Between the nose and the plastic housing of a hammer drill sits a fixed case. It carries the front bearing and guides the pins of the torque clutch. Axial places are taken from the bearing's front face, positive to the rear.

- Bearing 37 mm outside, 7 mm wide. The user's push, 200 N to the rear, arrives through it and goes on to the housing.
- Torque collar: a 2.5 mm web with a 40.3 mm bore, from -6.5 to -4, turns on the case and is pushed forward by the pins. Its cams, in line with the pins, reach back to 3.5. Its inner ribs leave 52.7 mm at 4, widening to 53 mm at 21.
- Three pins, 3 x 16 mm, 22.5 mm off the axis, starting at -3 and sliding back by 5.7 mm.
- Thrust plate, 48.2 mm across, front face at 13, to be centred and free to slide.
- A 25 mm shaft with a snap ring 27.5 mm across, and a 24 mm spring, pass through the front. Behind the bearing the shaft is 30 mm.
- Housing: closes on 53 mm from 23 on, with a groove from 25.95 to 29, 57.2 mm across and with flats 54.1 mm apart.
- 30,000 a year.

The case needs a firm bearing seat and a complicated bore, so it is die-cast in A380 and turned from both ends. The pin holes are drilled and reamed.

The bearing is pressed into 36.98 mm, against the shoulder of a 33 mm front bore. A snap-ring groove behind it takes the 200 N. From there the load goes to a flange of 57 mm, 2.9 mm thick, in the housing's groove; its two flats, 54 mm apart, keep the case from turning.

The front is a 40 mm journal for the collar, grooved for a stock snap ring that holds the collar on. This leaves only 1.5 mm of wall over the first 4 mm of the bearing seat, the thinnest place in the part.

The pins slide in 3.1 mm holes through 6 mm of metal, two diameters of guidance. Behind, a 48.6 mm bore centres the thrust plate with 0.2 mm a side. The body outside it stays as cast, with draft, and keeps 1.9 mm of wall or more.

The part in CadQuery (millimetres):

```python
"""Clutch case. z runs to the rear from its front end; the bearing's front face is at z = 11.4."""

import cadquery as cq

PINS = 3
PIN_D = 3
PIN_R = 22.5
PIN_PLAY = 0.1
CASE, CASE_BORE = [(40, 15.4), (53, 22.1), (57, 2.9)], [(33, 11.4), (36.98, 10), (48.6, 19)]
CASE_AF, CASE_DRAFT, CASE_GROOVE, CASE_BORE_GROOVE = 54, 0.4, (38.5, 3.3, 1.6), (38.2, 18.4, 1.6)


def length(steps):
    return sum(run for _, run in steps)


def contour(steps):
    """The (radius, z) corners of a stepped shaft or bore, with the ends."""
    points, z = [], 0
    for d, run in steps:
        points += [(d / 2, z), (d / 2, z + run)]
        z += run
    return points


def ring(bore, outside, width, z=0):
    return cq.Workplane("XY", origin=(0, 0, z)).circle(outside / 2).circle(bore / 2).extrude(width)


def groove(d, z, width, to=60):
    return ring(min(d, to), max(d, to), width, z)


drilled = True

outline = contour(CASE)
outline[2] = (CASE[1][0] / 2 - CASE_DRAFT, CASE[0][1])  # the body stays as cast
case = (
    cq.Workplane("XZ")
    .polyline(outline + contour(CASE_BORE)[::-1])
    .close()
    .revolve(360, (0, 0, 0), (0, 1, 0))
)

# flats keep it from turning in the housing
flats = cq.Workplane("XY").rect(2 * CASE[2][0], CASE_AF).extrude(length(CASE))
case = case.intersect(flats)

case = case.cut(groove(*CASE_GROOVE)).cut(groove(*CASE_BORE_GROOVE, to=30))

if drilled:
    pins = (
        cq.Workplane("XY")
        .polarArray(PIN_R, 0, 360, PINS)
        .circle((PIN_D + PIN_PLAY) / 2)
        .extrude(length(CASE_BORE[:2]))
    )
    case = case.cut(pins)

result = case
```
